On top of a 380 V pump motor, the site's cables meet the motor's leads. Design the box for this joint. Zero is the centre of the housing's plinth; x runs toward the fan, y to the left, z up.

- Plinth: 88 × 85.5 mm, milled and bare, M6 threads at 73 × 70 mm. It must earth the box.
- Gasket on the plinth: 1.5 mm rubber, to be squeezed by a fifth, with 10.6 mm holes round the screws. Leads rise through its 13 × 50 mm window at x = −31 mm.
- Lid: 110 × 131 mm, 4.5 mm holes at 97 × 118 mm, on a flat gasket.
- Terminal board: 64 mm along x, 40 mm across, two M4 screws 20 mm apart along x; studs end 29.5 mm above its underside.
- Two-pole strip with one M2.5 screw; M5 earth screw.
- Glands: M20 × 1.5 toward −y, M25 × 1.5 toward +y.

IP54, air to 40 °C, 3,000 a year.

Sealing and earthing meet at the same four screws. Round each one a bare land, 10 mm across and 1.2 mm high, passes through the gasket and seats on the plinth. It bonds the box to the housing and stops the squeeze at 0.3 mm of 1.5, or 20%.

The box is die-cast in aluminium A380, with 2.5 mm walls, a 4 mm floor and 1.5° of draft. Slides form the gland holes. Flat pads thicken the wall there to about 5 mm for the threads.

The tub's corners are cut back by 14 × 23 mm. The lid's screws go into 9 mm ears outside them, so their through holes don't open into the sealed room.

The board sits 10 mm toward the fan. If centred, it would cover 8.5 mm of the 15 mm lead opening. Bosses 8.5 mm high give its screws blind threads. The studs then end 42 mm above the underside, 14 mm below the rim.

Paint is masked off the lands, screw seats and earth boss.

CAD program (CadQuery, mm):

```python
"""Terminal box. Its underside lies on z = 0, which is 1.2 mm above the plinth; the lands reach down to the plinth at z = -1.2."""

import math
import cadquery as cq

PLINTH_THREAD = (6, 15)
DIE_DRAFT = 2.5
DIE_BLEND = 0.8
BOX_X = 191
BOX_SIZE, BOX_RIM, BOX_CORNER, BOX_HIGH, BOX_EAR, BOX_BEVEL, BOX_DRAFT = (106, 124), (106, 130), (14, 23), 56, 9, 7, 1.5
BOX_WALL, BOX_FLOOR, BOX_SCREWS = 2.5, 4, (73, 70)
BOX_LAND = 10  # round each screw a bare land passes through the gasket and seats on the plinth
GASKET = 1.2
LID_SCREWS = (97, 118)
GLAND_Z = 29
GLAND_Y = 63.8
CONTROL_GLAND = dict(side=-1, thread=20, long=8, flats=24, high=24, hexagon=6.5, neck=20.4, seal=17.2, cable=(7, 13))
SUPPLY_GLAND = dict(side=1, thread=25, long=9, flats=30, high=30, hexagon=7.2, neck=25.8, seal=21.6, cable=(9, 17))
GLAND_PAD = (52, 73)  # width at its foot and under the ears
LEAD_HOLE_X = 160
LEAD_HOLE = (15, 52)
BOARD_X = 10
STUD_PITCH = 20
STRIP_AT, EARTH_AT, BOSS_HIGH = (-16, -45), (21, 44), 8.5
TAPS = {2.5: (0.45, 2.05), 4: (0.7, 3.3), 5: (0.8, 4.2), 6: (1, 5), 8: (1.25, 6.8), 10: (1.5, 8.5)}  # pitch, core hole
CLEARANCE = {4: 4.5, 5: 5.5, 6: 6.6, 8: 9, 10: 11}
BOX_SCREW_HOLE = CLEARANCE[PLINTH_THREAD[0]]


def outline(points):
    """A face through corners (u, v) or (u, v, corner radius)."""
    sketch = cq.Sketch().polygon([p[:2] for p in points + points[:1]])
    for p in points:
        if len(p) > 2:
            sketch.vertices(cq.selectors.NearestToPointSelector((p[0], p[1], 0))).fillet(p[2]).reset()
    return sketch


def both_sides(points):
    """Half an outline and its mirror image about u = 0."""
    return points + [(-p[0], *p[1:]) for p in reversed(points)]


def corners(size):
    return [(u * size[0] / 2, v * size[1] / 2) for u in (-1, 1) for v in (-1, 1)]


def lean(depth, angle=DIE_DRAFT):
    """How far a drafted wall stands out at that depth."""
    return depth * math.tan(math.radians(angle))


def turned(points, at=(0, 0, 0), along=(0, 0, 1)):
    """A round part from its corners (r, z), with its z axis set at a point and along a direction."""
    part = cq.Workplane("XZ").placeSketch(outline(points)).revolve(360, (0, 0), (0, 1))
    return cq.Workplane(obj=part.val().moved(cq.Plane(at, normal=along).location))


def tapped(at, along, size, depth):
    """The room of a blind tapped hole: thread, two pitches of core hole and the drill's point."""
    pitch, core = TAPS[size]
    end = depth + 2 * pitch
    return turned([(0, 0), (size / 2, 0), (size / 2, depth), (core / 2, depth), (core / 2, end), (0, end + 0.3 * core)], at, along)


def box_corners(inset):
    """The box's plan: a rectangle whose corners are cut back for the lid's screws."""
    x, y = BOX_SIZE[0] / 2 - inset, BOX_SIZE[1] / 2 - inset
    slant = math.atan2(*BOX_CORNER) / 2
    short = BOX_SIZE[0] / 2 - BOX_CORNER[0] - inset * math.tan(math.pi / 4 - slant)
    long = BOX_SIZE[1] / 2 - BOX_CORNER[1] - inset * math.tan(slant)
    return both_sides([(short, -y, 3), (x, -long, 3), (x, long, 3), (short, y, 3)])


def box_outline(inset, z):
    return outline(box_corners(inset)).moved(cq.Location((0, 0, z)))


BOARD_SCREWS = [(BOARD_X - STUD_PITCH / 2, 0), (BOARD_X + STUD_PITCH / 2, 0)]
BOX_BOSSES = [*[(at, 9, (4, 7.5)) for at in BOARD_SCREWS], (STRIP_AT, 6.5, (2.5, 7.5)), (EARTH_AT, 10.5, (5, 8.2))]


def box_room():
    """The inside of the terminal box, round its bosses."""
    low = BOX_WALL + lean(BOX_HIGH - BOX_BEVEL - 1, BOX_DRAFT)
    room = (
        cq.Workplane("XY")
        .placeSketch(
            box_outline(low + BOX_BEVEL + 1 - BOX_FLOOR, BOX_FLOOR),
            box_outline(low, BOX_BEVEL + 1),
            box_outline(BOX_WALL, BOX_HIGH),
        )
        .loft(ruled=True)
        .edges()
        .filter(lambda e: e.BoundingBox().zlen < 0.1 and e.Center().z < BOX_HIGH / 2)
        .fillet(2)
    )
    for at, diameter, _ in BOX_BOSSES:
        r = diameter / 2
        room = room.cut(
            turned(
                [(0, -1), (r + 3, -1), (r + 3, 0), (r + lean(BOSS_HIGH, 4), 0, 1.5), (r, BOSS_HIGH), (0, BOSS_HIGH)],
                (*at, BOX_FLOOR),
            )
        )
    return room


def box_body():
    """The terminal box's outside: tub on four lands, rim with four ears, and a pad for a gland on each side."""
    low, ear = lean(BOX_HIGH - BOX_BEVEL, BOX_DRAFT), BOX_HIGH - BOX_EAR
    side = both_sides([(GLAND_PAD[0] / 2, BOX_BEVEL + 1.2, 2), (GLAND_PAD[1] / 2 - 1, 19, 2), (GLAND_PAD[1] / 2, ear, 1.2),
                       (BOX_RIM[0], ear), (BOX_RIM[0], BOX_HIGH)])
    pads = cq.Workplane("XZ", origin=(0, BOX_RIM[1], 0)).placeSketch(outline(side)).extrude(2 * BOX_RIM[1])
    tub = (
        cq.Workplane("XY")
        .placeSketch(*[box_outline(inset - 0.2, z) for inset, z in ((low + BOX_BEVEL, 0), (low, BOX_BEVEL), (0, BOX_HIGH))])
        .loft(ruled=True)
    )
    rim = (
        cq.Workplane(cq.Plane((0, 0, BOX_HIGH), (1, 0, 0), (0, 0, -1)))
        .placeSketch(cq.Sketch().rect(*BOX_RIM).vertices().fillet(5))
        .extrude(BOX_HIGH, taper=BOX_DRAFT)
    )
    lead_hole = (
        cq.Workplane(cq.Plane((LEAD_HOLE_X - BOX_X, 0, BOX_FLOOR), (1, 0, 0), (0, 0, -1)))
        .placeSketch(cq.Sketch().rect(*LEAD_HOLE).vertices().fillet(4))
        .extrude(BOX_FLOOR, taper=-5)
    )
    lands = (
        cq.Workplane("XY", origin=(0, 0, -GASKET))
        .pushPoints(corners(BOX_SCREWS))
        .circle(BOX_LAND / 2)
        .extrude(GASKET, taper=-8)
    )
    # the line where the pads and ears meet the tub
    x, y = BOX_SIZE[0] / 2 + 1, BOX_SIZE[1] / 2 + 1
    seam = cq.selectors.BoxSelector((-x, -y, BOX_BEVEL + 0.5), (x, y, ear + 1), boundingbox=True)
    return pads.union(tub).edges(seam).fillet(DIE_BLEND).intersect(rim).cut(lead_hole).union(lands)


def gland_port(gland):
    """A pad's flat seat and its hole."""
    seat, r = gland["flats"] / 2 + 0.3, gland["thread"] / 2
    return turned(
        [(0, -2), (seat + 0.4, -2), (seat, 0), (r, 0), (r, 7), (0, 7)],
        (0, gland["side"] * GLAND_Y, GLAND_Z),
        (0, -gland["side"], 0),
    )


box = box_body().cut(box_room()).cut(gland_port(CONTROL_GLAND)).cut(gland_port(SUPPLY_GLAND))
for at, _, size in BOX_BOSSES:
    box = box.cut(tapped((*at, BOX_FLOOR + BOSS_HIGH), (0, 0, -1), *size))
box = box.cut(
    cq.Workplane("XY", origin=(0, 0, -GASKET))
    .pushPoints(corners(BOX_SCREWS))
    .circle(BOX_SCREW_HOLE / 2)
    .extrude(GASKET + BOX_FLOOR)
)
box = box.cut(
    cq.Workplane("XY", origin=(0, 0, BOX_HIGH))
    .pushPoints(corners(LID_SCREWS))
    .circle(4 / 2)
    .extrude(-BOX_EAR)
)

result = box
```
